- Front half (y < 0) of a vacuum gripper's cover; carries no load. 300 a year.
- Datum: centre of the base's top face, x lengthwise.
- M4 threads at (±132, -56).
- The base is 313 x 141 mm and 8 mm thick; the plate under it, 317 x 145 mm, has its top face at z = -9.2.
- A 32 mm robot tube stands at x = -51; the cover comes off sideways past it.
- At x = 51, z = 78.3: bed for a cap, 65 x 3 mm, four M3 on a 57 mm circle, with an opening for the same tube.
- Inside: valves to z = 51 (x -20 to 34, y to -36), silencer to z = 36 (x to 121, y to -46).
- Switch face centred at (-65.5, -65.5, 18.8), leaning back 20 degrees, 48 x 15.5 mm visible.
- Foam strip, 17 mm high, round a 319 x 147 mm edge, from z = -8.9.
- The rear half's lip reaches 3 mm under this edge, 2.8 mm below the outer skin.
- Type label, 42 x 27 mm, on the +x end.
- Exhaust, 800 l/min, shared by both halves.

A large, thin, curved cover that people will knock against suits PC-ABS, injection moulded with a 2.5 mm wall. That wall leaves 0.3 mm over the rear half's lip.

The half is drawn upward with 0.7 degrees of draft, and the seam leans by the same angle. Two slides form what the upward pull doesn't: one at the flank makes the switch's 59 x 16.5 mm window with its bevel, the other the label's flat recess, 44 mm wide, with 2 mm of wall behind it. If this recess were closed at a height of 29 mm, and the plastic behind it ran on to the seam, up to about 5 mm would stand above and beside it, twice the wall elsewhere, and the skin could sink there. So the recess is drawn 10 mm taller, which lets its leaning floor run out through the skin at the top, and the plastic behind it ends 2 mm past its sides. The floor is at least 30 mm high, and the label sits at its lower edge. Open at the top, the recess could also be drawn upward, which would save its slide; its sides have draft only along x so far, and would need 0.7 degrees upward too. Below the recess some 4 mm of plastic remains over a height of 3 mm, mostly behind the foam strip.

Sixty vents of 2.8 mm give 370 mm². With as many in the rear half, 800 l/min leaves at about 18 m/s. Those on the crown run upright with the pull; those on the steep flank run level, with the slide.

The screws sit in deep wells whose 3 mm floors have 6 mm holes for metal sleeves, so the plastic isn't clamped. Half of a 34.5 mm hole clears the robot tube by 1.25 mm. The cap's bed has a 46 mm opening and bosses for heat-set inserts.

The part in FreeCAD (millimetres):

```python
"""Front shell. Its z counts from the cups' lips, 58.2 mm (DECK_Z) below the brief's datum."""

import math
import FreeCAD as App
import Part
from FreeCAD import Vector

CUP_H = 47
LENGTH, WIDTH, BUMPER_T, BUMPER_H = 331, 159, 6, 17
BOW, END_FLAT, SIDE_FLAT = 2, 22, 70  # ends and sides fall back by BOW toward the corners
END_R, CORNER_R, SIDE_R = 600, 25, 2500
PLATE_T = 2
FILM_T = 0.2
SPONGE_SET = 1
BOSS_H = SPONGE_SET + FILM_T
BASE_T = 8
BASE_Z = CUP_H + PLATE_T + BOSS_H
DECK_Z = BASE_Z + BASE_T
MOUNT_X = 51  # the robot tube stands at -MOUNT_X, the cap at +MOUNT_X
FLANGE_Z = 158
WALL = 2.5
SEAM = 0.3
DRAFT, SEAM_Z = 0.7, 94  # the halves are drawn upward, and their seam leans by the draft about this height
FLARE = math.tan(math.radians(DRAFT))
SKIRT_Z = CUP_H + PLATE_T + 0.3
BUMPER_TOP = SKIRT_Z + BUMPER_H
ARCH_FOOT = 50
ARCHES = [(-122, -160.5, 57, 71.5, 4.6), (-120, -158, 73.5, 71.8, 4.5), (-117, -149.5, 88, 72.2, 4.2), (-111, -134, 96, 72.5, 3.8),
          (-102, -116, 100, 73, 3.3), (-88, -94, 103, 73.5, 3.1), (-70, -72, 105.5, 74, 2.9), (-50, -50, 109, 74, 2.9),
          (-30, -30, 115, 73.8, 2.9), (-10, -10, 125.5, 73.6, 3), (9, 9, 135.5, 73.5, 3.2), (29, 29, 139, 73.5, 3.3),
          (49, 51, 139, 73.5, 3.2), (67, 73, 138.5, 73.5, 3), (82, 95, 136, 73.2, 2.8), (94, 116, 130, 73, 2.8),
          (104, 134.5, 119.5, 72.7, 3.1), (111, 148, 105, 72.4, 3.6), (115, 155.5, 90, 72.2, 4.1), (118, 158.5, 73.5, 72, 4.4), (120, 160, 57, 72, 4.6)]
WELL_X, WELL_Y, WELL_D, POST_D, POST_H, POST_FLOOR = 132, 56, 8.5, 13, 60, 3  # diameters at the foot; at their mouths the wells are 9.2 (-x) and 9.6 (+x)
LIMITER_D = 6
WELLS = [(sx * WELL_X, sy * WELL_Y) for sy in (-1, 1) for sx in (-1, 1)]
TUBE_HOLE, VENT_D = 34.5, 2.8
LEVEL_VENTS_Y = 58  # vents further out run level, the others upright
DOME_VENTS = {6: (39.5, 45.5, 51.5, 57, 62, 65.5), 18: (36.5, 43.5, 50.5, 56.5, 62, 66), 30: (29.5, 38.5, 47.5, 55, 61.5, 66)}
TUBE_VENTS = {4.5: (26, 33, 40, 47.5, 54.5, 60.5), 13.5: (22.5, 30.5, 38, 46.5, 54, 60.5)}
VENTS = [(x + s * dx, y) for x, field in ((MOUNT_X, DOME_VENTS), (-MOUNT_X, TUBE_VENTS)) for dx, ys in field.items() for s in (-1, 1) for y in ys]
LABEL_X, LABEL_Y, LABEL_Z, LABEL_W, LABEL_H, LABEL_LEAN, LABEL_TURN, LABEL_WALL = 153.2, -26, 82, 44, 29, 14, -3, 2  # flat-floored recess for the type label on the dome's end
LABEL_FLOOR = App.Placement(Vector(LABEL_X, LABEL_Y, LABEL_Z), App.Rotation(Vector(0, 0, 1), LABEL_TURN) * App.Rotation(Vector(0, 1, 0), 90 - LABEL_LEAN))
LABEL_RUNOUT = 10  # the recess is so much taller at its top, where its floor runs out through the skin
CAP_D = 65
CAP_T = 3
CAP_Z = 136.5
CAP_PCD = 57
CAP_OPENING, CAP_BOSS_D, CAP_BOSS_H, CAP_PLAY = 46, 8, 6.5, 0.4
INSERT_D, INSERT_L = 4, 4  # heat-set insert M3
WINDOW_X = -65.5
WINDOW_Z = 79
WINDOW_L = 59
WINDOW_H = 16.5
WINDOW_BEVEL = 1.5


def tangents(corners):
    """For each corner (x, y, radius) of a closed outline: where its arc begins and ends, its radius, and its turn in degrees, left positive."""
    arcs = []
    for before, (x, y, *radius), after in zip(corners[-1:] + corners[:-1], corners, corners[1:] + corners[:1]):
        r = radius[0] if radius else 0
        come, go = math.atan2(y - before[1], x - before[0]), math.atan2(after[1] - y, after[0] - x)
        turn = (go - come + math.pi) % math.tau - math.pi
        run = r * math.tan(abs(turn) / 2)
        arcs.append(((x - run * math.cos(come), y - run * math.sin(come)), (x + run * math.cos(go), y + run * math.sin(go)), r, math.degrees(turn)))
    return arcs


def profile(corners, z):
    """A level wire through corners (x, y) or (x, y, radius)."""
    arcs = tangents(corners)
    edges = []
    for (begin, end, r, turn), following in zip(arcs, arcs[1:] + arcs[:1]):
        if r:
            bulge = math.tan(math.radians(turn) / 4) / 2
            middle = Vector((begin[0] + end[0]) / 2 + bulge * (end[1] - begin[1]), (begin[1] + end[1]) / 2 - bulge * (end[0] - begin[0]), z)
            edges.append(Part.Arc(Vector(*begin, z), middle, Vector(*end, z)).toShape())
        if math.dist(end, following[0]) > 1e-6:
            edges.append(Part.makeLine(Vector(*end, z), Vector(*following[0], z)))
    return Part.Wire(edges)


def rectangle(x, y, length, width, *radius):
    """Corners of a rectangle about (x, y)."""
    return [(x + sx * length / 2, y + sy * width / 2, *radius) for sx, sy in ((-1, -1), (1, -1), (1, 1), (-1, 1))]


def rim(grow):
    """Corners of the shell's bowed outline, grown by so much."""
    a, b = LENGTH / 2 - BUMPER_T, WIDTH / 2 - BUMPER_T
    quarter = [(a, END_FLAT, END_R), (a - BOW, b - BOW, CORNER_R), (SIDE_FLAT, b, SIDE_R)]
    half = quarter + [(-x, y, r) for x, y, r in reversed(quarter)]
    corners = half + [(x, -y, r) for x, y, r in reversed(half)]
    grown = []
    for (x, y, r), (begin, _, _, turn) in zip(corners, tangents(corners)):
        outward, reach = math.atan2(y - begin[1], x - begin[0]) + math.radians(turn / 2 - 90), grow / math.cos(math.radians(turn / 2))
        grown.append((x + reach * math.cos(outward), y + reach * math.sin(outward), r + grow))
    return grown


def circle_of(count, diameter, first):
    """Places on a pitch circle, the first at that angle."""
    return [(diameter / 2 * math.cos(a := math.radians(first + 360 * k / count)), diameter / 2 * math.sin(a)) for k in range(count)]


CAP_SCREWS = circle_of(4, CAP_PCD, 45)


def spline(points, start, end):
    """A smooth cubic through points at whole parameters, with these derivatives at its ends."""
    last = len(points) - 1
    rows = [(start, 0.0)]
    for k in range(1, last):
        known, factor = rows[-1]
        weight = 1 / (4 - factor)
        rows.append((((points[k + 1] - points[k - 1]) * 3.0 - known) * weight, weight))
    slopes = [end]
    for known, factor in reversed(rows):
        slopes.append(known - slopes[-1] * factor)
    slopes.reverse()
    poles = [points[0], points[0] + start * (1 / 3)]
    poles += [points[k] * 2.0 - points[k + 1] + (slopes[k] * 2.0 + slopes[k + 1]) * (1 / 3) for k in range(1, last)]
    poles += [points[-1] - end * (1 / 3), points[-1]]
    curve = Part.BSplineCurve()
    curve.buildFromPolesMultsKnots(poles, [4] + [1] * (last - 1) + [4], [float(k) for k in range(last + 1)], False, 3)
    return curve.toShape()


def arch(foot, crown_x, crown_z, half, fullness, inset):
    up = Vector(crown_x - foot, 0, crown_z - ARCH_FOOT)
    rise, half, steps = up.Length - inset, half - inset, 16
    up.normalize()
    points = []
    for k in range(steps + 1):
        c, s = math.cos(k * math.pi / steps), math.sin(k * math.pi / steps)
        r = (abs(c) ** fullness + abs(s) ** fullness) ** (-1 / fullness)
        points.append(Vector(foot, half * r * c, ARCH_FOOT) + up * (rise * r * s))
    curve = spline(points, up * (rise * math.pi / steps), up * (-rise * math.pi / steps))
    return Part.Wire([curve, Part.makeLine(points[-1], points[0])])


def dome(inset=0.0):
    """The shell's outer body, or one that lies so far inside it."""
    return Part.makeLoft([arch(*row, inset) for row in ARCHES], True, False, False, 8)


OUTER, MIDDLE, INNER = dome(), dome(WALL / 2), dome(WALL)


def slab(y0, y1):
    """All between two planes that lean like the seam."""
    box = Part.makeBox(2 * LENGTH, abs(y1 - y0), 2 * FLANGE_Z, Vector(-LENGTH, min(y0, y1), -FLANGE_Z))
    box.Placement = App.Placement(Vector(0, 0, SEAM_Z), App.Rotation(Vector(1, 0, 0), -DRAFT))
    return box


def above(z, reach=LENGTH):
    return Part.makeBox(2 * reach, 2 * WIDTH, FLANGE_Z, Vector(-reach, -WIDTH, z))


def above_label_floor(offset):
    """All outward of the label's floor, or of a plane so far from it."""
    box = Part.makeBox(2 * LENGTH, 2 * LENGTH, LENGTH, Vector(-LENGTH, -LENGTH, offset))
    box.Placement = LABEL_FLOOR
    return box


def shell_within(body, skirt_inset):
    """All that lies inside this dome and so far inside the skirt."""
    skirt = Part.Face(profile(rim(-skirt_inset), SKIRT_Z)).extrude(Vector(0, 0, BUMPER_H))
    return body.common(above(BUMPER_TOP)).fuse(skirt)


def crossings(body, start, end):
    """Ends of the part of a line that lies in a body."""
    return [vertex.Point for vertex in Part.makeLine(start, end).common(body).Vertexes]


def vent_heights():
    return [max(point.z for point in crossings(OUTER, Vector(x, y, BUMPER_TOP), Vector(x, y, FLANGE_Z))) for x, y in VENTS]


def vent_pins(side, length):
    """The level and the upright vents of a half, from inside its wall outward."""
    pins = []
    for (x, y), z in zip(VENTS, vent_heights()):
        way = Vector(0, side, 0) if y > LEVEL_VENTS_Y else Vector(0, 0, 1)
        pins.append(Part.makeCylinder(VENT_D / 2, length, Vector(x, side * y, z) - way * (2.5 * WALL), way))
    return pins


def window_edge(grow, body):
    """Corners and middles of the window's outline, grown by so much, where they lie on the flank of that body."""
    spots = [(WINDOW_X + sx * (WINDOW_L / 2 + grow), WINDOW_Z + sz * (WINDOW_H / 2 + grow)) for sx, sz in ((-1, -1), (0, -1), (1, -1), (1, 0), (1, 1), (0, 1), (-1, 1), (-1, 0))]
    return [Vector(x, min(point.y for point in crossings(body, Vector(x, -WIDTH, z), Vector(x, 0, z))), z) for x, z in spots]


def bend(a, b, c):
    """A parabola from a through b to c."""
    curve = Part.BezierCurve()
    curve.setPoles([a, b * 2.0 - (a + c) * 0.5, c])
    return curve.toShape()


def window_punch(reach):
    """The switch's window with its bevelled frame, drawn from inside the wall out to y = -reach."""
    throat, edge = window_edge(0, MIDDLE), window_edge(WINDOW_BEVEL, OUTER)
    beyond = [a + (b - a) * 1.5 for a, b in zip(throat, edge)]

    def drawn(points, y):
        return [Vector(p.x + FLARE * (p.y - y) * (p.x - WINDOW_X) / (WINDOW_L / 2), y, p.z + FLARE * (p.y - y) * (p.z - WINDOW_Z) / (WINDOW_H / 2)) for p in points]

    sections = (drawn(throat, 20 - WIDTH / 2), throat, beyond, drawn(beyond, -reach))
    return Part.makeLoft([Part.Wire([bend(points[k], points[k + 1], points[(k + 2) % 8]) for k in (0, 2, 4, 6)]) for points in sections], True, True)


def label_punch(reach):
    """The type label's recess, drawn from its floor out to x = reach."""
    sections = []
    for x in (WELL_X, reach):
        grow = FLARE * (x - WELL_X)
        sections.append(profile(rectangle(LABEL_Y, LABEL_Z + LABEL_RUNOUT / 2, LABEL_W + 2 * grow, LABEL_H + LABEL_RUNOUT + 2 * grow, 1 + grow), x))
    punch = Part.makeLoft(sections, True, True)
    punch.Placement = App.Placement(Vector(0, 0, 0), App.Rotation(Vector(1, 1, 1), 120))  # x, y, z become y, z, x
    return punch.common(above_label_floor(0))


def skirt_body(grow):
    return Part.makeLoft([profile(rim(grow + FLARE * BUMPER_H), SKIRT_Z), profile(rim(grow), BUMPER_TOP)], True, True)


def shell_half(side):
    """What the front (-1) and the rear (1) half have in common."""
    wells = [(x, y) for x, y in WELLS if y * side > 0]
    posts = [Part.makeCone(POST_D / 2, POST_D / 2 + FLARE * POST_H, POST_H, Vector(x, y, DECK_Z)).common(MIDDLE) for x, y in wells]
    skirt = skirt_body(0).cut(skirt_body(-WALL))  # it carries the bumper
    half = OUTER.common(above(BUMPER_TOP)).cut(INNER).fuse(skirt)

    # bed of the cap
    screws = [(MOUNT_X + x, y) for x, y in CAP_SCREWS]
    half = half.fuse(Part.makeCylinder(CAP_D / 2 + CAP_PLAY + 1, WALL, Vector(MOUNT_X, 0, CAP_Z - WALL)))
    for x, y in screws:
        half = half.fuse(Part.makeCone(CAP_BOSS_D / 2 - 0.2, CAP_BOSS_D / 2, CAP_BOSS_H, Vector(x, y, CAP_Z - CAP_BOSS_H)))
    half = half.cut(Part.makeCylinder(CAP_D / 2 + CAP_PLAY, 2 * CAP_T, Vector(MOUNT_X, 0, CAP_Z)))
    half = half.cut(Part.makeCylinder(CAP_OPENING / 2, CAP_BOSS_H, Vector(MOUNT_X, 0, CAP_Z - CAP_BOSS_H)))
    for x, y in screws:
        half = half.cut(Part.makeCylinder(INSERT_D / 2, INSERT_L + 1, Vector(x, y, CAP_Z - INSERT_L - 1)))

    half = half.common(slab(side * SEAM / 2, side * WIDTH))
    for post in posts:
        half = half.fuse(post)
    for x, y in wells:
        half = half.cut(Part.makeCone(WELL_D / 2, WELL_D / 2 + FLARE * POST_H, POST_H, Vector(x, y, DECK_Z + POST_FLOOR)))
        half = half.cut(Part.makeCylinder(LIMITER_D / 2, POST_FLOOR, Vector(x, y, DECK_Z)))
    half = half.cut(Part.makeCylinder(TUBE_HOLE / 2, CAP_Z, Vector(-MOUNT_X, 0, DECK_Z)))
    return half.cut(vent_pins(side, 4 * WALL))


# the wall behind the label's recess and at its sides
pad = Part.makeLoft([profile(rectangle(LENGTH / 2, LABEL_Y, LENGTH - 2 * WELL_X + 2 * grow, LABEL_W + 2 * LABEL_WALL + 2 * grow), z)
                     for grow, z in ((0, BUMPER_TOP - WALL), (FLARE * POST_H, BUMPER_TOP - WALL + POST_H))], True, True)
pad = pad.common(above_label_floor(-LABEL_WALL))
pad = pad.common(shell_within(MIDDLE, WALL / 2).common(slab(-SEAM / 2, -WIDTH)))

shell = shell_half(-1).fuse(pad)
shell = shell.cut(label_punch(LENGTH / 2))
shell = shell.cut(window_punch(WIDTH / 2))

result = shell.removeSplitter()
Part.show(result)
```
